Two 48 mm conduits meet halfway along a robot's upper arm, and the harness inside them must be held there and kept out of the cleanroom's air.

Measure from the arm's flat outer plate, which is 92 mm wide, and along the arm from the shoulder axis. Four hexagon standoffs, 69 mm tall with M5 threads in their ends, stand at 272 and 360 mm, 39 mm each side of the centre line. One conduit arrives from the shoulder, the other leaves for the elbow, both on the centre line, 35 mm above the plate. Their glands have an M50 thread, a 62 mm collar and a 60 mm nut. A harness clamp with two M5 threads, 68 mm apart, goes at 316 mm.

When the arm lies back, a guard passes 65 mm from the centre line. The harness must be reachable for repair. Make 300 a year.

The harness is easiest to reach if the whole cover lifts off, so the box is a tray turned upside down over the standoffs. It is laser cut from 2 mm DC01, folded on four sides, and powder coated.

The tray is 96 mm wide, 132 mm long, and 71 mm from the plate to its outer face. The height comes from the glands: a 62 mm collar centred 35 mm up leaves 4 mm to the plate and 5 mm to the outer face. The width stays inside the guard's 65 mm.

Each end wall has a 50.5 mm hole for its gland. The face has four 5.5 mm holes over the standoffs and two for the clamp, which therefore comes off with the box. The four end 2.25 mm from the folds, which can pull them out of round, so a 5.5 mm drill clears them after folding and before coating. The side walls run on 3.5 mm at their ends, and nothing is welded. End walls only as wide as their folds would leave a slit 2 mm wide beside each side wall over the full height, so they run on 1.5 mm at each edge, which leaves 0.5 mm. The sides are folded first, and the ends then swing in between them. All four corners are filled with sealant from the inside after coating, together with the hole about 3 mm wide where the folds meet. All walls stop 0.5 mm short of the plate's level, so that the face seats on the standoffs first. A tray 100 mm wide would hang its side walls 2 mm outside the edges of the 92 mm plate and leave slits 2 mm wide there. At 96 mm the walls' inner faces stand level with those edges, which leaves 0.5 mm all round. That slit has no gasket, so its effect on the room's air is to be tested. The model below shows only the folded box, without sealant or plate. One end has an M3 thread.

CAD program (CadQuery, mm):

```python
"""Cable box, placed as on the arm: the plate's outer face is x = -155, and the box stands out from it toward -x.
y runs across the arm from its centre line, z along it from the shoulder axis."""

import cadquery as cq


def grid(across, up):
    return [(a, b) for a in across for b in up]


SHEET = 2
BEND_RADIUS = 2
CLEAR = {3: 3.4, 4: 4.5, 5: 5.5, 6: 6.6, 8: 9, 10: 11, 16: 18}
GLAND_THREAD = 50
ARM_OUTSIDE = -153
BOX, BOX_TOP, BOX_END_SCREW = (-48, 48, 250, 382), -226, (-200, -37)  # the side walls' inner faces stand level with the plate's edges
BOX_SCREWS, CLAMP_SCREWS = grid((-39, 39), (272, 360)), grid((-34, 34), (316,))

BOX_DEPTH = ARM_OUTSIDE - SHEET - BOX_TOP
BOX_GLAND = BOX_TOP + BOX_DEPTH / 2 + 0.5
BOX_RIM = BOX_TOP + BOX_DEPTH - 0.5


def channel(width, length, run_on):
    """The floor with two opposite walls, width over the walls in y; beyond the folds the walls run on at each end in z."""
    setback = SHEET + BEND_RADIUS
    half, end = width / 2, length / 2 - setback
    bend = BOX_TOP + setback
    section = (
        cq.Workplane("XY")
        .moveTo(BOX_RIM, half)
        .lineTo(bend, half)
        .tangentArcPoint((BOX_TOP, half - setback), relative=False)
        .lineTo(BOX_TOP, 0)
        .lineTo(BOX_TOP + SHEET, 0)
        .lineTo(BOX_TOP + SHEET, half - setback)
        .threePointArc(
            (bend - BEND_RADIUS * 0.5**0.5, half - setback + BEND_RADIUS * 0.5**0.5),
            (bend, half - SHEET),
        )
        .lineTo(BOX_RIM, half - SHEET)
        .close()
        .extrude(end + run_on, both=True)
        .mirror("XZ", union=True)
    )
    outline = (
        cq.Workplane("XZ")
        .polyline([
            (BOX_TOP, -end),
            (bend, -end),
            (bend + run_on, -end - run_on),
            (BOX_RIM, -end - run_on),
            (BOX_RIM, end + run_on),
            (bend + run_on, end + run_on),
            (bend, end),
            (BOX_TOP, end),
        ])
        .close()
        .extrude(width, both=True)
    )
    return section.intersect(outline)


def cable_box():
    """A tray that stands upside down on the arm's plate, with a gland in each end."""
    y0, y1, z0, z1 = BOX
    sides = channel(y1 - y0, z1 - z0, 3.5)
    # the ends run on to 0.5 from the sides, which are folded first; sealant closes the corners
    ends = channel(z1 - z0, y1 - y0, 1.5).rotate((0, 0, 0), (1, 0, 0), 90)
    tray = sides.union(ends).translate((0, (y0 + y1) / 2, (z0 + z1) / 2))

    screws = (
        cq.Workplane("YZ", origin=(BOX_TOP, 0, 0))
        .pushPoints(BOX_SCREWS + CLAMP_SCREWS)
        .circle(CLEAR[5] / 2)
        .extrude(SHEET)
    )
    glands = (
        cq.Workplane("XY", origin=(BOX_GLAND, 0, z0))
        .circle((GLAND_THREAD + 0.5) / 2)
        .extrude(z1 - z0)
    )
    end_screw = (
        cq.Workplane("XY", origin=(*BOX_END_SCREW, z1))
        .circle(3 / 2)
        .extrude(-SHEET)
    )
    return tray.cut(screws).cut(glands).cut(end_screw)


result = cable_box()
```
